We need the rear wall of a flexible 240 V cabinet heater, 20,000 a year. A heating cord 0.5 mm thick is laid on its front face and sinks in by half. A second sheet is then bonded over the whole face, save round the cable joints at the middle of the lower edge, where silicone filler is bonded on instead.

Take the midpoint between the two lower fixings as datum. The fixings are at x ±90 mm, y 0 and 300 mm. Each is an eyelet with an 8 mm barrel, gripping the sheets between a rim and a washer 16 mm across, which must land fully on them. The cord's centre line reaches x ±85 mm and runs from y -1.5 to 285 mm. Outside it we want at least 3 mm of bonded joint.

The cord may reach 160 °C, and the air -40 °C. The wall must pass 3,000 V and bend to a 100 mm radius. The cabinet leaves 230 x 360 mm, centred on the fixings.

Heat, frost and bending together point to silicone on glass cloth: the rubber stands 200 °C and the cloth keeps the hole spacing.

Voltage sets the thickness. At 0.8 mm, with the cord 0.25 mm deep, 0.55 mm is left, good for about 6.6 kV at 12 kV/mm. A 0.5 mm sheet would leave 0.25 mm and only 3 kV, no margin over the test.

The eyelets set the outline. Their rims reach 8 mm from each fixing; 2 mm more gives 200 x 320 mm. The lowest cord is then 8.25 mm from the edge, well over the 3 mm asked. The corners have a 2 mm radius.

The four holes are 7.7 mm, so the rubber stretches 4% onto the 8 mm barrels and sits tight. They also take the pins that hold the sheet while the cord is laid. Behind the cord the sheet is unbroken. A flat shape like this is cut from the roll in one stroke of a steel-rule die.

The part in build123d (millimetres):

```python
"""Back sheet, lying on its front face (z = 0). The origin is the middle of the lower edge, 10 mm below the brief's datum."""

from build123d import *

MAT_W, MAT_H, MAT_R = 200, 320, 2
SHEET_T = 0.8
EYELET_INSET = 10
PUNCH_D = 7.7  # the sheets stretch 4% onto the barrel
FIXINGS = [(side * (MAT_W / 2 - EYELET_INSET), y) for y in (EYELET_INSET, MAT_H - EYELET_INSET) for side in (-1, 1)]
FROM_EDGE = (Align.CENTER, Align.MIN)

with BuildPart() as sheet:
    with BuildSketch():
        RectangleRounded(MAT_W, MAT_H, MAT_R, align=FROM_EDGE)
        with Locations(*FIXINGS):
            Circle(PUNCH_D / 2, mode=Mode.SUBTRACT)
    extrude(amount=SHEET_T)

result = sheet.part
```
